A rover's range sensor must look squarely through a window in the nose. This part holds it on the frame; three are needed a year.

Datum: middle of the frame's front rib, on its top face; x aft, z up, mm.

- Rib: 7 wide, M3 threads at y ±18, two 3 mm dowels at y ±9 that stand 2.5 proud, all at x 0.
- Sensor: 0.2 kg, 62 wide, 56 high, 46 deep. Its back lies at x 8.5, facing aft, with M3 threads at y ±22, z 54 and 94. The lead leaves the back at z 74.
- A circuit board's edge stands at x 12.5, z 6 to 8.
- The sensor may tilt by no more than 0.1° under its own weight.
- It must come off and return to the same place.

The sensor hangs in front of a plane 8.5 mm behind the screws, so an L of sheet does it: an upright with a foot folded forward onto the rib. It is 5052, which folds without cracking, cut by laser.

Thickness is squeezed from both sides. The board leaves 4 mm behind the sensor's back; 2.28 mm sheet keeps 1.7 mm of that free. Stiffness is still ample. The sensor's 2 N act 24 mm ahead of the sheet, and over the 52 mm below its lower screws a 56 mm wide upright tilts by 2 x 24 x 52 / (70,000 x 55) rad, or 0.04°.

A 26 mm hole passes the lead, level with the sensor's middle, where the sensor itself stiffens the sheet.

Only one dowel hole is reamed, to 3.02 mm, and it locates the bracket. The other is a milled slot, 3.02 mm wide and 3.5 mm long, its length along y. It merely aims the bracket, so the dowels' spacing needn't be exact. Both are made after folding.

A round hole drilled 3.2 mm would forgive the spacing too, but the bracket wouldn't surely return to the same place. Such a hole leaves 0.1 mm of play each way and the reamed one 0.01 mm, which over the 18 mm between the dowels lets the sensor come back turned by up to 0.35° to either side. Across its width the slot leaves only 0.01 mm each way, which cuts the turn to 0.06°.

The model, in FreeCAD:

```python
"""Sensor bracket. x points aft and z up, as in the brief, but the brief's datum lies at (-133.5, 0, -14) here."""

import math
import FreeCAD as App
import Part
from FreeCAD import Vector

SIDES = (-1, 1)  # left, right
CLEAR = {2: 2.4, 2.5: 2.9, 3: 3.4, 4: 4.8}  # ISO 273, medium; coarse for M4
DOWEL_D = 3
SLIP = 0.02
KEEL = (127, -30)
FLOOR_Z = KEEL[1]
RUNNER_T = 4
FRAME_Z = FLOOR_Z + RUNNER_T
FRAME_H = 12
RIB_Z = FRAME_Z + FRAME_H
FRAME_FRONT = -137
SENSOR_X = -125
SENSOR_Z = 60
SENSOR_SPAN = (44, 40)
BRACKET_T, BRACKET_W, BRACKET_TOP, BRACKET_SCREW, BRACKET_HOLE = 2.28, 56, 88, (-133.5, 18), 26
BRACKET_DOWEL_Y = 9
BRACKET_DOWEL_HOLE = DOWEL_D + SLIP  # reamed; it locates the bracket
BRACKET_DOWEL_SLOT = (3.5, DOWEL_D + SLIP)  # length along y, and width; it only aims the bracket, and has room for the dowels' distance
OVERCUT = 1  # how far the cutters stand out of the sheet on each side


def corners_of(span, at=(0, 0)):
    return [(at[0] + a * span[0] / 2, at[1] + b * span[1] / 2) for a in SIDES for b in SIDES]


def bent_section(line, t, y):
    """A strip of sheet that lies to the left of an L-shaped line, with an inside radius of its thickness at the corner."""
    (x0, z0), (x1, _), (_, z1) = line
    cx, cz = x1 - 2 * t, z0 + 2 * t  # centre of the bend

    def on_bend(radius):
        k = radius * math.sqrt(0.5)
        return Vector(cx + k, y, cz - k)

    a, b = Vector(x0, y, z0), Vector(cx, y, z0)
    c, d = Vector(x1, y, cz), Vector(x1, y, z1)
    e, f = Vector(x1 - t, y, z1), Vector(x1 - t, y, cz)
    g, h = Vector(cx, y, z0 + t), Vector(x0, y, z0 + t)
    edges = [
        Part.LineSegment(a, b).toShape(),
        Part.Arc(b, on_bend(2 * t), c).toShape(),
        Part.LineSegment(c, d).toShape(),
        Part.LineSegment(d, e).toShape(),
        Part.LineSegment(e, f).toShape(),
        Part.Arc(f, on_bend(t), g).toShape(),
        Part.LineSegment(g, h).toShape(),
        Part.LineSegment(h, a).toShape(),
    ]
    return Part.Face(Part.Wire(edges))


def slot_along_y(x, y, z, length, width, height):
    r, s = width / 2, (length - width) / 2
    a, b = Vector(x + r, y - s, z), Vector(x + r, y + s, z)
    c, d = Vector(x - r, y + s, z), Vector(x - r, y - s, z)
    edges = [
        Part.LineSegment(a, b).toShape(),
        Part.Arc(b, Vector(x, y + s + r, z), c).toShape(),
        Part.LineSegment(c, d).toShape(),
        Part.Arc(d, Vector(x, y - s - r, z), a).toShape(),
    ]
    return Part.Face(Part.Wire(edges)).extrude(Vector(0, 0, height))


BRACKET_SCREWS = [(BRACKET_SCREW[0], s * BRACKET_SCREW[1]) for s in SIDES]
BRACKET_DOWELS = [(BRACKET_SCREW[0], s * BRACKET_DOWEL_Y) for s in SIDES]
BRACKET_LINE = [(FRAME_FRONT - 2, RIB_Z), (SENSOR_X + BRACKET_T, RIB_Z), (SENSOR_X + BRACKET_T, BRACKET_TOP)]
SENSOR_SEATS = corners_of(SENSOR_SPAN, (0, SENSOR_Z))

bracket = bent_section(BRACKET_LINE, BRACKET_T, -BRACKET_W / 2).extrude(Vector(0, BRACKET_W, 0))

depth = BRACKET_T + 2 * OVERCUT
foot_z = RIB_Z - OVERCUT
wall_x = SENSOR_X - OVERCUT

holes = [Part.makeCylinder(CLEAR[3] / 2, depth, Vector(x, y, foot_z)) for x, y in BRACKET_SCREWS]
holes.append(Part.makeCylinder(BRACKET_DOWEL_HOLE / 2, depth, Vector(*BRACKET_DOWELS[0], foot_z)))
holes.append(slot_along_y(*BRACKET_DOWELS[1], foot_z, *BRACKET_DOWEL_SLOT, depth))
holes += [Part.makeCylinder(CLEAR[3] / 2, depth, Vector(wall_x, y, z), Vector(1, 0, 0)) for y, z in SENSOR_SEATS]
holes.append(Part.makeCylinder(BRACKET_HOLE / 2, depth, Vector(wall_x, 0, SENSOR_Z), Vector(1, 0, 0)))  # for the sensor's lead

result = bracket.cut(holes)
Part.show(result)
```
